After a trip, a circuit breaker's handle must fall back to off by itself, and this spring in each of the three poles turns it. Measured from the handle's axle, with the rail on the right and y up, it works between a fixed 2.4 mm peg at (4.9, -10.5) on the case wall and a 1.4 mm peg in the handle's drum, which is at (2.7, -3.2) when off and turns 80° clockwise to on. It sits in the drum round a hub of up to 3.4 mm, inside a clear diameter of 6 mm, and only 1.75 mm is free between drum and wall for its way to the fixed peg; it should give at least 3 Nmm at off and at most 12 Nmm at on, since all three add to the hand's effort, and 1.5 million are needed a year.

Turning a drum about its own axle suits a torsion spring, coiled from spring steel wire round the hub. The wire is 0.45 mm and the mean coil diameter 4.6 mm. That leaves a 4.15 mm bore, which still clears the hub when the coil tightens.

With 5.65 turns the rate is 206,000 x 0.45⁴ / (64 x 4.6 x 5.65) = 5.1 Nmm per radian. It is fitted 40° wound up, which gives 3.5 Nmm at off. The handle adds 80°, so at on it gives 10.6 Nmm. The wire then bends at 32 x 10.6 / (π x 0.45³) = about 1,200 MPa, a level for hard-drawn spring wire.

The coils are left-handed, so that switching on winds them tighter. Both legs are straight and simply lie against their pegs. They overhang these by 0.8 mm, so they stay on as the drum turns. The long leg leaves from the coil's end at the wall and runs in the gap beside the drum.

The part in build123d (millimetres):

```python
"""Toggle spring, drawn as fitted at off, already wound up by 40°: wind it with 5.54 turns when free, not the 5.65 drawn.

The z axis is the handle's axle, and runs from the coil's end at the wall into the drum. Turned 136° clockwise about it, the spring stands as in the brief.
"""

from math import acos, atan2, degrees
from build123d import *

HEIGHT = 85
MIDDLE = HEIGHT / 2
AXLE = Vector(-57.5, MIDDLE)
THROW = 80
HANDLE_OFF = 180 + THROW / 2
PIVOT = Vector(-49, 40)
HUB_R = 2.4
PEG_R = 1.2
STOP_AT = Vector(-HUB_R - PEG_R, -8)


def heading(v):
    return degrees(atan2(v.Y, v.X))


def torsion(wire, r, coils, preload, overhang, first, second):
    """Sizes of a left-hand torsion spring whose legs lie against two posts, each (place, radius), and overhang them."""
    (lean_a, leg_a), (lean_b, leg_b) = [
        (degrees(acos((r + wire / 2 + post) / at.length)), (at.length**2 - (r + wire / 2 + post) ** 2) ** 0.5 + overhang)
        for at, post in (first, second)]
    start = heading(first[0]) - lean_a
    turns = coils + (start - heading(second[0]) - lean_b) % 360 / 360
    return dict(wire=wire, r=r, pitch=wire + 0.08, turns=turns, start=start, legs=(leg_a, leg_b), preload=preload)


DRUM_PEG, DRUM_PEG_R = Vector(0, 4.2), 0.7
TOGGLE_SPRING = torsion(0.45, 2.3, 5, 40, 0.8, (PIVOT + STOP_AT - AXLE, PEG_R), (DRUM_PEG.rotate(Axis.Z, HANDLE_OFF), DRUM_PEG_R))


def wound(wire, r, pitch, turns, legs, **_):
    """Left-hand coils with two straight legs."""
    with BuildPart() as part:
        first, last = Plane.XZ, Plane(Location((0, 0, pitch * turns), (0, 0, -360 * turns)) * Plane.XZ.location)
        with BuildSketch(first), Locations((r, 0)):
            Circle(wire / 2)
        arcs = round(2 * turns)
        arc = sweep(path=Edge.make_helix(pitch, pitch * turns / arcs, r, lefthand=True), is_frenet=True, mode=Mode.PRIVATE)
        add([Pos(Z=pitch * turns * i / arcs) * Rot(Z=-360 * turns * i / arcs) * arc for i in range(arcs)])
        for plane, length in ((first, -legs[0]), (last, legs[1])):
            with BuildSketch(plane), Locations((r, 0)):
                Circle(wire / 2)
            extrude(amount=length)
    return part.part


result = wound(**TOGGLE_SPRING)
```
